Between neighbouring plug-in modules in a power shelf stands a divider that also ties the shelf's floor to its roof, so that both carry the 10.5 kg of modules. Measure depth from the bays' mouth and height from mid-bay. Floor and roof are 1.2 mm sheets, 108.6 mm apart, with slots of 12.2 × 1.4 mm at depths of 23.5, 111.5 and 263.5 mm. A 2 mm backplane has its front face at 285.5 mm and a slot 12.2 mm high at mid-height. Modules 41 mm wide, with 1.5 mm chamfers at their rear, run centred 24 mm to each side. They must find guide lips that start 51.5 mm deep; the lips' outer faces stand 2.9 mm from the divider's middle plane. With eight to a shelf, 16,000 are made a year.

A 1.2 mm galvanised sheet fills the height and ends 0.5 mm behind the mouth. Three tabs above and three below pass through floor and roof and are folded over by 5 mm. That ties the shelf together without screws. A seventh tab hangs in the backplane.

A plain sheet would not guide well. A module lying against it has its chamfered corner 0.6 + 1.5 = 2.1 mm from the middle plane, and would strike a lip that reaches out to 2.9. Ribs 1.5 mm high move that corner to 3.6 mm, and it passes.

Each face has two ribs, at ±40 mm on one side and ±24 mm on the other, because a rib pressed out of one face leaves a hollow in the other. They run from 5 to 56 mm deep, past the start of the lips, and their ends slope at 45 degrees.

The yearly number pays for a die that forms the ribs and blanks the outline.

The part in FreeCAD (millimetres):

```python
"""Partition. Ties floor to roof and hangs in the backplane, here called the carrier; the sloping ends of its ribs lead a module to the guide lips.

x runs forward and the bays' mouth lies at x = 358.5, so that depth is 358.5 - x; y is the height from mid-bay, and the middle plane lies at z = 0.6.
"""

import FreeCAD as App
import Part
from FreeCAD import Vector

T, THICK = 1.2, 2  # sheet gauges
RIVET_X = 60
WEB_AHEAD = 13
MODULE_H = 107.4
MOUTH = 358.5
PLAY = 1.2
BAY_V = (MODULE_H + PLAY) / 2
TAB_X = (95, 247, 335)
TAB_L = 12
TAB_FOLD = 5
RIB_X, RIB, RIB_H, RIBS = 328, (48, 4), 1.5, [(-40, 1), (-24, -1), (24, -1), (40, 1)]  # height from mid-bay, and the side that a rib stands on
CARRIER_X = RIVET_X + WEB_AHEAD
FRONT = Vector(1, 0, 0)


def both(half):
    return -half, half


def plate(x, y, length, width, height):
    """Box centred on x and y that stands on z = 0."""
    return Part.makeBox(length, width, height, Vector(x - length / 2, y - width / 2, 0))


fitted = True

sheet = Part.makeBox(MOUTH - 0.5 - CARRIER_X, 2 * BAY_V, T, Vector(CARRIER_X, -BAY_V, 0))
tabs = [plate(CARRIER_X, 0, 2 * THICK, TAB_L, T)]
tabs += [plate(x, 0, TAB_L, 2 * (BAY_V + T + (0 if fitted else TAB_FOLD)), T) for x in TAB_X]
if fitted:  # each tab is folded down hard on the far face of the floor or roof
    tabs += [plate(x, y, TAB_L, T, TAB_FOLD) for x in TAB_X for y in both(BAY_V + 1.5 * T)]
sheet = sheet.multiFuse(tabs).removeSplitter()

# The rib slopes from z = 0 up; the straight foot below reaches half way into the sheet
length, width, foot = RIB[0] + 2 * RIB_H, RIB[1] + 2 * RIB_H, T / 2
rib_body = Part.makeBox(length, width, foot + RIB_H, Vector(-length / 2, -width / 2, -foot))
rib_body = rib_body.makeFillet(1 + RIB_H, [e for e in rib_body.Edges if e.BoundBox.ZLength > foot])
rib_body = rib_body.makeChamfer(RIB_H, [e for e in rib_body.Edges if e.BoundBox.ZMin > RIB_H - 0.01])


def rib(v, side, z):
    body = rib_body if side > 0 else rib_body.rotated(Vector(0, 0, 0), FRONT, 180)
    return body.translated(Vector(RIB_X, v, z))


for v, side in RIBS:
    sheet = sheet.fuse(rib(v, side, T / 2 + side * T / 2))
    sheet = sheet.cut(rib(v, side, T / 2 - side * T / 2))

result = sheet.removeSplitter()
Part.show(result)
```
